A greaseless glass stopcock needs its turning plug. It shuts a gas way in a quarter turn; a nut draws it into its seat. All positions are along the plug's axis from the ports' axis.

- Seat: polished glass, 1:5, 11 mm across at 0, running from 12 mm on the wide side to 12 mm on the small side. Ports are 4 mm.
- Flow: 8 L/min of nitrogen at 0.05 bar, still fully open with the plug 1 mm high or low.
- Small side: a 3 mm washer from 12.5 mm, its hole 8.2 mm round with a flat 3.2 mm off axis, which the plug must drive. Then an O-ring, then an M8 nut from 17.9 to 25.9 mm.
- Wide side: a handle bar crosses at 24 mm, parallel to the flow. Its hub is 6.1 mm, pressed in; its 6.5 mm collar seats 6 mm off axis.
- Loads: 40 N pull, 350 N mm from a hard-turned nut, 250 N mm from the handle.
- Meets solvents, acids and 121 °C steam; above 60 °C the nut is slack or the plug is out. 2,000 a year.

PTFE seals dry on polished glass and bears the chemicals. It can't be injection moulded, so the plug is turned from rod, and the cross holes and flat are milled.

The taper runs from 11.5 mm on the wide side to 11 mm on the small side. Both ends stay inside the seat, so its edges cut no step, and 1.5 mm of take-up remains. A 2 mm flow hole passes about 12 L/min and stays within the 4 mm ports when the plug shifts by 1 mm.

The M8 tail ends at 27 mm, just past the nut. A flat 3.1 mm off axis drives the washer. A hard turn can load the thread root to 6.5 MPa in shear, about PTFE's yield, so no margin is left there. A bigger thread is no way out: the nut is M8, and the tail must pass the seat's small end, 8.6 mm across. Half a turn past the O-ring's first touch already gives the 40 N pull, and the instructions must tell the user to stop at that. They can't prevent a hard turn, so the lead engineer has to choose: accept that risk, or have a nut made that slips at 200 N mm, which would hold the root to 3.7 MPa.

The head is 13.8 mm across and 12 mm long, which leaves 3 mm of PTFE in front of and behind the 6 mm handle hole. A shallow 6.6 mm counterbore gives the collar a flat seat.

CAD program (build123d, mm):

```python
"""Plug."""

from build123d import *

FLOW_D = 2
SEAT_D = 11
SEAT_TAPER = 1 / 5
HEAD_D, HEAD_EDGE = 13.8, 1
HEAD_FRONT, HEAD_BACK, HANDLE_AT = -30, -18, -24
PLUG_NECK_D, PLUG_NECK_R = 11, 1.5
PLUG_WIDE, PLUG_SMALL = -11.5, 11  # the taper ends inside the seat: it wears no step and has 1.5 of take-up
BEDDING = 0.01  # on the diameter: the PTFE yields so much under the nut's pull
TAIL_D = 8
TAIL_END = 27
TAIL_CHAMFER = 0.8
TAIL_FLAT = 3.1  # from the axis; it drives the washer
HANDLE_HOLE = 6
COLLAR_FROM, COUNTERBORE_D = 6, 6.6  # its flat seat in the head


def seat_r(z):
    """Radius of the barrel's taper."""
    return (SEAT_D - SEAT_TAPER * z) / 2


def plug_r(z):
    return seat_r(z) + BEDDING / 2


PLUG_PROFILE = [
    (HEAD_D / 2, HEAD_FRONT, HEAD_EDGE), (HEAD_D / 2, HEAD_BACK), (PLUG_NECK_D / 2, (HEAD_BACK + PLUG_WIDE) / 2, PLUG_NECK_R),
    *[(plug_r(z), z) for z in (PLUG_WIDE, PLUG_SMALL)],
    (TAIL_D / 2, PLUG_SMALL), (TAIL_D / 2, TAIL_END - TAIL_CHAMFER), (TAIL_D / 2 - TAIL_CHAMFER, TAIL_END)]


def half_section(profile, plane=Plane.XY):
    """The face between a profile and the z axis of a plane."""
    corners = [(0, profile[0][1]), *profile, (0, profile[-1][1])]
    with BuildSketch(Plane(plane.origin, x_dir=plane.x_dir, z_dir=-plane.y_dir)) as section:
        Polygon(*[corner[:2] for corner in corners], align=None)
        for r, z, *rounding in profile:
            if rounding:
                fillet(section.vertices().sort_by_distance((r, z))[0], *rounding)
    return section.sketch


with BuildPart() as plug:
    revolve(half_section(PLUG_PROFILE), Axis.Z)
    with BuildSketch(Plane.YZ):  # flow hole and handle hole, parallel
        Circle(FLOW_D / 2)
        with Locations((0, HANDLE_AT)):
            Circle(HANDLE_HOLE / 2)
    extrude(amount=HEAD_D, both=True, mode=Mode.SUBTRACT)
    with BuildSketch(Plane.YZ.offset(COLLAR_FROM)):
        with Locations((0, HANDLE_AT)):
            Circle(COUNTERBORE_D / 2)
    extrude(amount=HEAD_D, mode=Mode.SUBTRACT)
    with Locations((TAIL_FLAT, 0, PLUG_SMALL)):
        Box(TAIL_D, TAIL_D, TAIL_END, align=(Align.MIN, Align.CENTER, Align.MIN), mode=Mode.SUBTRACT)

result = plug.part
```
